In an actuator's stem coupler, this cage keeps two sprung catches inside a steel core and guides the slide that locks them; the stem enters from below without loading it. From the stem's axis and the core's lower shoulders, the core is 25.2 x 10 mm from -1.3 to 0 mm, 26.6 mm wide up to 9.5 mm, then 25.2 mm wide up to 13.8 mm, where a bridge's two ribs, 22 mm long, reach 1.5 mm down its flanks. The catches lie at 2.8 to 5.8 mm, one turned by 180° to the other: a spring of 2 to 4 N presses each one's wing outward at y = -5.1, x = 6 to 9, its far end must stop at y = 7, and its 5.6 mm wide button is pinched from outside. The slide, 5.5 mm high, runs from the bridge down to 2.3 mm; dust, splashes, 0 to 50 °C, 50,000 a year.

The cage holds back only small spring forces, so it can be plastic and snap onto the core without screws. I mould it in unfilled PA6, because its ends must bend when it goes on.

Ledges in the four corners sit under the core's lower shoulders. A barb in each end wall hooks 0.4 mm over the upper shoulder. On both long sides a window 8.6 mm wide is open to the top, so the ends can spread as the core is pressed in. The same windows let the catches' buttons out.

The long walls stand 5.1 mm from the axis and stop the catches' wings. In the middle they bulge, with 7 mm inside, which is where a catch ends its opening stroke. The upper edge is notched for the bridge's ribs.

The outside is straight from top to bottom, so the slide runs evenly. A ledge 0.6 mm proud on each end stops it at 2.3 mm.

The part in CadQuery (millimetres):

```python
"""Coupler cage. Its underside is at z = 0, and the core's lower shoulders are at z = 1.5."""

import math

import cadquery as cq

CAGE_X = 15
CAGE_Y = 6.5
CAGE_BULGE = 8.4
CAGE_TOP = 15.3
LOCK_HEIGHT = 5.5
LOCK_TRAVEL = 6
CORE_X = 13.3
CORE_Y = 5
CORE_SEAT = 1.4
BARB_Z = 11
RIB_X = 11
RIB_HEIGHT = 1.5
DRAFT = 0.5


def rect(x0, x1, y0, y1):
    return [(x0, y0), (x1, y0), (x1, y1), (x0, y1)]


def both_sides(half):
    return half + [(-x, y) for x, y in reversed(half)]


def four_sides(quarter):
    return both_sides([(x, -y) for x, y in reversed(quarter) if y] + quarter)


CAGE_PLAN = four_sides([(CAGE_X, 0), (CAGE_X - 0.1, CAGE_Y), (8.3, CAGE_Y), (6, CAGE_BULGE)])


def flared(corners, start, end):
    """A counterclockwise outline taken from start to end along z; it widens by the draft on its way."""
    grow = abs(end - start) * math.tan(math.radians(DRAFT))
    near = [cq.Vector(x, y, start) for x, y in corners]
    far = []
    for i, corner in enumerate(near):
        u = (corner - near[i - 1]).normalized()
        v = (near[(i + 1) % len(near)] - corner).normalized()
        shift = (u - v) * (grow / u.cross(v).z)
        far.append(corner + shift + cq.Vector(0, 0, end - start))
    loops = [near, far] + [[near[i - 1], near[i], far[i], far[i - 1]] for i in range(len(near))]
    faces = [cq.Face.makeFromWires(cq.Wire.makePolygon(loop, close=True)) for loop in loops]
    return cq.Workplane(obj=cq.Solid.makeSolid(cq.Shell.makeShell(faces)))


def across(corners, half_width):
    """An outline in XZ, extruded to both sides"""
    return cq.Workplane("XZ").polyline(corners).close().extrude(half_width, both=True)


CAGE_INSIDE = [(6.8, CORE_Y + 0.1), (5.6, 6.97)]

cage_room = flared(four_sides([(CORE_X + 0.1, CORE_Y + 0.1), *CAGE_INSIDE]), CORE_SEAT, CAGE_TOP)

# The opening between the four ledges on which the core sits, and a slot under each barb
cage_mouth = flared(four_sides([(CORE_X - 0.5, CORE_Y + 0.1), *CAGE_INSIDE]), CORE_SEAT, 0)
barb_slot = flared(rect(CORE_X - 3, CORE_X + 0.2, -3, 3), BARB_Z, 0)

part = cq.Workplane("XY").polyline(CAGE_PLAN).close().extrude(CAGE_TOP)
part = part.edges("|Z").filter(lambda e: abs(abs(e.Center().x) - (CAGE_X - 0.1)) < 0.01).fillet(0.5)
part = part.edges("|Z").filter(lambda e: abs(abs(e.Center().y) - CAGE_BULGE) < 0.01 and abs(abs(e.Center().x) - 6) < 0.01).fillet(3)
part = part.cut(cage_room).cut(cage_mouth).cut(barb_slot).cut(barb_slot.mirror("YZ"))

part = part.cut(across(rect(-4.3, 4.3, 3.6, CAGE_TOP + 2), 10).edges("|Y").fillet(0.6))
for window in (rect(-2, 2, 1.2, 2.5), rect(-10.8, -8.8, 1.5, 10.5), rect(8.8, 10.8, 1.5, 10.5),
               rect(-RIB_X - 0.3, RIB_X + 0.3, CAGE_TOP - RIB_HEIGHT - 0.2, CAGE_TOP + 2)):
    part = part.cut(across(window, 10))

stop = CAGE_TOP - LOCK_HEIGHT - LOCK_TRAVEL
# barbs hold it on the core, and stop the lock
core_barb = across([(CORE_X - 0.4, BARB_Z), (CORE_X + 0.3, BARB_Z), (CORE_X + 0.3, BARB_Z + 2.5), (CORE_X - 0.4, BARB_Z + 0.6)], 3)
lock_barb = across([(CAGE_X - 0.2, stop - 2.5), (CAGE_X + 0.6, stop - 0.6), (CAGE_X + 0.6, stop), (CAGE_X - 0.2, stop)], 2)
for barb in (core_barb, lock_barb):
    part = part.union(barb).union(barb.mirror("YZ"))

result = part
```
